This shell closes the lower front of a small quadcopter and aims its fixed camera. All sizes are in mm from the floor midway between the motors, y aft and z up. The camera is an 8 x 8 block from y -39.7 to -37.1 with a 5.4 barrel reaching y -42.5, its axis level at z 23.1; a separate clamp behind it needs something to lean on. Above is a ledge, underside z 29.3, with 1.7 holes at (±7.3, -33.2) inside collars of 5.3 bore and 0.7 depth; screws must come from below. The roof's front edge runs from z 30.5 in the middle to 25.2 at x ±14.9, and lies at 26.8 along the sides. The belly shell begins at y -30.4, 35.2 wide, with its floor at z 16. Loads are small. We need 100,000 a year.

The camera has to sit square in a thin, curved shell, and moulded ABS gives both in one piece. The floor lies at z 16, level with the belly, and the skin is 1.1 mm.

Two low rails carry the camera's underside at z 19.1. Cheeks on both sides leave 0.2 mm of play and stop its front face, so the lens looks out through a 5.8 mm hole, 0.4 mm wider than its barrel.

Two hollow wells rise from the floor at the ledge's holes. They do three jobs: their tops enter the collars and locate the shell, their 3.4 mm bores hide the screw heads, and their front sides back up the camera's clamp. The 0.8 mm web at the top of each well takes the screw's pull.

The upper edge reaches about 1 mm up behind the roof's edge over most of the seam, which hides the gap. The rear is open toward the belly shell. One forward slide makes the lens hole; the rest draws vertically.

The model, in FreeCAD:

```python
"""Nose."""

import math
import FreeCAD as App
import Part
from FreeCAD import Vector

DRAFT = 0.6
SKIN = 1.1  # wall thickness
SHUT_OFF, LAND_PROUD = 3, 0.05  # the lean of inner faces along which a mould's halves go on to shut on each other, and their lands' least height
CLEAR_D = 1.7
WELL_D, WELL_BOSS_D, WELL_FLOOR = 3.2, 5.2, 1  # wells that take a screw's head
MOTOR_X, MOTOR_Y = 44.5, 46
CAN_L = 20
CAN_Z = 19.4
PROP_Z = CAN_Z + CAN_L + 0.5
BODY_FRONT = -30.4
DECK_Z = 29.3
NOSE_SCREW = (7.3, -33.2)
NOSE_WELL_FLOOR = 0.8
TOOTH = (14.9, -41, 25.2)
CHEEK_Z = 26.8
BELLY_Z, BELLY_CHAMFER = 16, 1.2
NOSE_PLAN = [(0, -42.5), (7, -41.4), (13.8, -39.65), (16.2, -35.6), (17.1, BODY_FRONT - 0.2)]  # the first three lie on a curve
NOSE_TOP, NOSE_LAP = 30.3, 1  # behind the roof's front edge
LENS_Z, LENS_D, LENS_FRONT, LENS_PLAY = 23.1, 5.4, -42.5, 0.4
CAMERA_W, CAMERA_FRONT, CAMERA_BACK, CAMERA_PLAY = 8, -39.7, -37.1, 0.2


def lean(height, draft=DRAFT):
    """How far a drafted wall leans over that height."""
    return abs(height) * math.tan(math.radians(draft))


def whole(half):
    """An outline's half at +x, completed by its mirror image."""
    return [*half, *[(-x, y) for x, y in reversed(half) if x]]


def oblong(x0, x1, y0, y1):
    return [(x0, y0), (x1, y0), (x1, y1), (x0, y1)]


def grown(outline, by):
    """The outline with each side moved outward."""
    turn = math.copysign(1, sum(a[0] * b[1] - b[0] * a[1] for a, b in zip(outline, [*outline[1:], outline[0]])))
    corners = []
    for before, at, after in zip([outline[-1], *outline], outline, [*outline[1:], outline[0]]):
        m, n = ((Vector(*b) - Vector(*a)).normalize().cross(Vector(0, 0, turn)) for a, b in ((before, at), (at, after)))
        corner = Vector(*at) + (m + n) * (by / (1 + m.dot(n)))
        corners.append((corner.x, corner.y))
    return corners


def polygon(corners):
    return Part.Face(Part.makePolygon([*corners, corners[0]]))


def faceted(*rings):
    """A solid with flat faces through rings of corners."""
    faces = [polygon(rings[0]), polygon(rings[-1])]
    for low, high in zip(rings, rings[1:]):
        faces += [polygon([low[k - 1], low[k], high[k], high[k - 1]]) for k in range(len(low))]
    return Part.Solid(Part.Shell(faces))


def level(outline, z):
    return [Vector(x, y, z) for x, y in outline]


def drafted(outline, z0, z1, draft=DRAFT):
    """The outline at z0, drawn to z1 and narrowing on the way."""
    return faceted(level(outline, z0), level(grown(outline, -lean(z1 - z0, draft)), z1))


def along_y(outline, y0, y1):
    """An outline in x and z, drawn along y."""
    return polygon([Vector(x, y0, z) for x, z in outline]).extrude(Vector(0, y1 - y0, 0))


def block(x0, x1, y0, y1, z0, z1):
    return Part.makeBox(x1 - x0, y1 - y0, z1 - z0, Vector(x0, y0, z0))


def peg(at, d, z0, z1, draft=DRAFT):
    """A round boss, or the pin for a hole: d across at z0, narrowing toward z1."""
    base, way = Vector(*at, z0), Vector(0, 0, z1 - z0)
    if draft:
        return Part.makeCone(d / 2, d / 2 - lean(z1 - z0, draft), abs(z1 - z0), base, way)
    return Part.makeCylinder(d / 2, abs(z1 - z0), base, way)


def rod(start, way, d, length):
    return Part.makeCylinder(d / 2, length, Vector(*start), Vector(*way))


def pair(*shapes):
    """The shapes at +x and their mirror images."""
    return [*shapes, *(shape.mirror(Vector(0, 0, 0), Vector(1, 0, 0)) for shape in shapes)]


def tub_rings(plan, top, inset):
    """A tub with this plan at its top, drafted walls and a chamfer round its floor."""
    knee = BELLY_Z + BELLY_CHAMFER + inset * 0.4
    wall = inset + lean(top - knee, 1)
    return [level(grown(plan, -wall - knee + BELLY_Z + inset), BELLY_Z + inset), level(grown(plan, -wall), knee), level(grown(plan, -inset), top)]


def nose_tub(inset=0, past=6):
    rings = tub_rings(whole([*NOSE_PLAN, (NOSE_PLAN[-1][0], BODY_FRONT + past)]), NOSE_TOP + 2, inset)
    wires = []
    for ring in rings:
        front = Part.BSplineCurve()
        front.interpolate(Points=[*ring[-2:], *ring[:3]], Parameters=[0.0, 1.0, 2.0, 3.0, 4.0])
        wires.append(Part.Wire([front.toShape(), *Part.makePolygon(ring[2:-1]).Edges]))
    return Part.makeLoft(wires, True, True)


def shut_off_lands(wall_x, top, y0, y1):
    """Lands inside both walls at a tub's open end. They thicken toward the floor, so that the core leans by SHUT_OFF where it leaves the piece."""
    return pair(drafted(oblong(wall_x - LAND_PROUD - lean(top - BELLY_Z, SHUT_OFF), wall_x + 2 * SKIN, y0, y1), BELLY_Z, top + 1, SHUT_OFF))


def nose_room(past=6):
    """The nose's inside, which runs on past its open end. The lands fade into the walls as these close in."""
    top, (x, end) = CHEEK_Z + NOSE_LAP, NOSE_PLAN[-1]
    return nose_tub(SKIN, past).cut(shut_off_lands(x - SKIN - lean(NOSE_TOP + 2 - top, 1), top, NOSE_PLAN[-2][1], end + past + 2))


def over_nose():
    """What lies over the nose's upper edge, which hides behind the roof's front edge."""
    return along_y(whole([(0, NOSE_TOP), (3, NOSE_TOP), (TOOTH[0] - 4, CHEEK_Z + NOSE_LAP), (MOTOR_X, CHEEK_Z + NOSE_LAP), (MOTOR_X, PROP_Z + 9)]), -2 * MOTOR_Y, 0)


def screw_well(at, top, floor=WELL_FLOOR):
    return peg(at, WELL_D + 0.2, BELLY_Z, top - floor)


def lens_hole(reach=2):
    return rod((0, LENS_FRONT + SKIN + 1, LENS_Z), (0, -1, 0), LENS_D + LENS_PLAY, SKIN + 1 + reach)


def make_nose():
    floor, pocket = BELLY_Z + SKIN, CAMERA_W / 2 + CAMERA_PLAY
    seat = (LENS_D + LENS_PLAY) / 2 + 0.2
    nose = nose_tub().cut(nose_room())
    nose = nose.common(drafted(oblong(-MOTOR_X, MOTOR_X, -MOTOR_Y, NOSE_PLAN[-1][1]), NOSE_TOP, BELLY_Z - 1))
    nose = nose.cut(over_nose())
    # the camera's seat and the screw wells
    nose = nose.fuse(pair(drafted([(seat, LENS_FRONT + 1.3), (pocket + 1.4, LENS_FRONT + 1.8), (pocket + 1.4, CAMERA_BACK - 0.1), (pocket, CAMERA_BACK - 0.1),
                                   (pocket, CAMERA_FRONT), (seat, CAMERA_FRONT)], floor, LENS_Z + 2, 0.5),
                          block(1.2, 2.2, LENS_FRONT + 1.1, CAMERA_BACK - 0.1, floor, LENS_Z - CAMERA_W / 2)))
    nose = nose.fuse(pair(peg(NOSE_SCREW, WELL_BOSS_D + 0.1, floor, DECK_Z)))
    nose = nose.cut([*pair(screw_well(NOSE_SCREW, DECK_Z, NOSE_WELL_FLOOR), peg(NOSE_SCREW, CLEAR_D, BELLY_Z, DECK_Z, 0)), lens_hole()])
    return nose.removeSplitter()


result = make_nose()
Part.show(result)
```
